- Joins a reducer's turning output to a flanged spline nut below it, coaxially. The nut turns and guides a robot's tool shaft.
- Datum: the output's lower face.
- Output: 62 mm across; M4 threads, eight on a 50 mm circle, the first at 22.5°.
- Fixed housing around the output: it ends 3 mm above the datum.
- Spline nut: 36 mm pilot, 3 mm long; 62 mm flange; four M5 screws on a 52 mm circle, entering from below, the first at 0°.
- A fixed wall surrounds everything at 76 mm diameter.
- Peak torque 35 N m, reversing.
- One per robot, 1,000 robots a year.

Two bolt circles of almost the same size have to share one disc. I set the four M5 threads between the eight M4 screws, 22.5° apart, which leaves 3.5 mm of metal between a thread and the nearest counterbore.

The disc is 10 mm thick, so the M5 threads in the aluminium are two diameters long. At 35 N m each carries 35 / 0.026 / 4 = 337 N, and each M4 175 N. The M4 heads sink 4.5 mm into the lower face, and the nut's flange lies flat over them.

Centring comes from two turned surfaces: the 36 mm bore for the nut's pilot, and a 2 mm lip around the 62 mm output. The lip ends 1 mm below the fixed housing. At 68 mm across, the hub clears the wall by 4 mm. It is turned from 6061 bar and drilled.

The model, in CadQuery:

```python
"""Spline hub. z = 0 is its lower face, on the nut's flange; the datum, the output's lower face, is at z = 10."""

import cadquery as cq

EDGE = 0.5  # lead-in chamfers and broken edges
CLEAR = {3: 3.4, 4: 4.5, 5: 5.5, 6: 6.6, 8: 9}

OUTPUT_D = 62
OUTPUT_PCD = 50
HUB_D, HUB_T, HUB_LIP = 68, 10, 2
SPLINE_PILOT = 36
SPLINE_PCD = 52


def is_lip_root(edge):
    """The inner corner below the lip, which stays sharp."""
    return abs(edge.Center().z - HUB_T) < 0.01 and abs(edge.radius() - OUTPUT_D / 2) < 0.01


hub = (
    cq.Workplane("XY")
    .circle(HUB_D / 2)
    .circle(SPLINE_PILOT / 2)
    .extrude(HUB_T + HUB_LIP)
    .cut(cq.Workplane("XY", origin=(0, 0, HUB_T)).circle(OUTPUT_D / 2).extrude(HUB_LIP))
)
hub = hub.edges("%CIRCLE").filter(lambda e: not is_lip_root(e)).chamfer(EDGE)

# screw holes, with their heads sunk in the lower face
hub = (
    hub.faces("<Z")
    .workplane(origin=(0, 0, 0))
    .polarArray(OUTPUT_PCD / 2, 22.5, 360, 8)
    .cboreHole(CLEAR[4], 8, 4.5)
)

# tapped holes for the spline nut
hub = (
    hub.faces("<Z")
    .workplane(origin=(0, 0, 0))
    .polarArray(SPLINE_PCD / 2, 0, 360, 4)
    .hole(5)
)

result = hub
```
